- An android's eye. It turns ±30° sideways about an upright axis, quickly and all day. Its carrier also tips it ±30° up and down, together with pin, finger and bar.
- Datum: the eye's centre.
- Pivot: a fixed 2 mm steel pin on the axis, from 12 mm below the centre up to it. A flat finger, 6 mm wide with a round end, holds the pin. It comes from behind, 4.5 to 8 mm below the centre, and ends 3 mm in front of the axis.
- Eyelid: a hollow ball of 12.85 mm inner radius that slides over the eye.
- Drive: a flat bar behind the eye, its underside 1.7 mm above the centre. A servo's 18 mm arm moves it, and the eye must turn by the same angle. Force is about 3 N, 10 N at peak.
- Iris: a bought button, 11.5 mm across and 3 mm thick in the middle, domed to a 12.5 mm radius.
- Visitors look at it from 1 m, through a slit in the face that doesn't move with the eye. The slit reaches 13 mm inward and 14 mm outward from the centre, 5.5 mm above it and 5 mm below.
- 40 a year.

The iris button's dome sets the ball's radius at 12.5 mm, which leaves 0.35 mm under the eyelid. It has to look smooth and hold small details, so it is printed in white resin.

In front, a recess 11.6 mm across and 3 mm deep takes the iris, which is glued in flush.

The finger enters through a slot from behind, with 0.2 mm of play above and below. The slot is a fan: 3.3 mm round the axis, with sides that run backward from that round and spread by 32° each, so the eye can swing 30° either way round the fixed finger. The front and the flanks of the ball stay whole and tie the two halves together. A slot open across the whole ball would be seen: with the eye 30° aside and 30° up, its front edge would stand in the face's slit, 8 mm beside the centre and up to 0.5 mm above it. The fan's edge then comes only to the ball's outline, 11.5 mm beside the centre and 4.9 mm below it, which is under the slit's narrow corner. For the fan's sake the eye can't slide onto the finger from the side, inside its eyelid: the eyelid goes on first and is turned up clear of the ball's way, and the eye follows from the front. The pin's hole is 2.3 mm, an easy fit, and goes 1 mm past the centre.

A lever grows out of the back. It is 18 mm long like the servo's arm, so both turn by equal angles. Its top lies 0.2 mm under the bar. It is 4.6 mm thick, to give the bar's 2.2 mm tapping screw nearly two diameters of hold.

The part in FreeCAD (millimetres):

```python
"""Eyeball. It looks along -y."""

import math
import FreeCAD as App
import Part
from FreeCAD import Vector


SMALL_PILOT = 1.7


def lobe(r, x, y, end, z):
    """Two circles and what lies between their tangents: radius r at the origin, radius end at x, y."""
    a, b = math.atan2(y, x), math.acos((r - end) / math.hypot(x, y))

    def rim(cx, cy, radius, turn):
        return Vector(cx + radius * math.cos(turn), cy + radius * math.sin(turn), z)

    edges = [
        Part.Arc(rim(0, 0, r, a + b), rim(0, 0, -r, a), rim(0, 0, r, a - b)).toShape(),
        Part.LineSegment(rim(0, 0, r, a - b), rim(x, y, end, a - b)).toShape(),
        Part.Arc(rim(x, y, end, a - b), rim(x, y, end, a), rim(x, y, end, a + b)).toShape(),
        Part.LineSegment(rim(x, y, end, a + b), rim(0, 0, r, a + b)).toShape(),
    ]
    return Part.Face(Part.Wire(edges))


PIN_FREE = 2.3
ARM_R = 18
PIN_L = 12
EYE_R = 12.5
IRIS_D = 11.5
IRIS_DEEP = 3
FINGER_LOW = -8
FINGER_HIGH = -4.5
LEVER_T = 4.6
FAN_R, FAN_SPREAD = 3.3, 32  # the finger's slot: its round, and the degrees by which each side spreads backward

eye = Part.makeSphere(EYE_R)
lever = lobe(4, 0, ARM_R, 2.6, 1.5).extrude(Vector(0, 0, -LEVER_T))
eye = eye.fuse(lever).removeSplitter()

# a wider slot would show in the face's slit; the fan's far circle lies so that the tangents have their spread
fan = lobe(FAN_R, 0, 20, FAN_R + 20 * math.sin(math.radians(FAN_SPREAD)), FINGER_LOW - 0.2)
eye = eye.cut(fan.extrude(Vector(0, 0, FINGER_HIGH - FINGER_LOW + 0.4)))

# each drill starts 1 mm outside
pin = Part.makeCylinder(PIN_FREE / 2, PIN_L + 1.5 + 1, Vector(0, 0, -EYE_R - 1))
iris = Part.makeCylinder((IRIS_D + 0.1) / 2, IRIS_DEEP + 1, Vector(0, -EYE_R - 1, 0), Vector(0, 1, 0))
pilot = Part.makeCylinder(SMALL_PILOT / 2, LEVER_T + 2, Vector(0, ARM_R, 1.5 - LEVER_T - 1))
for hole in (pin, iris, pilot):
    eye = eye.cut(hole)

result = eye
Part.show(result)
```
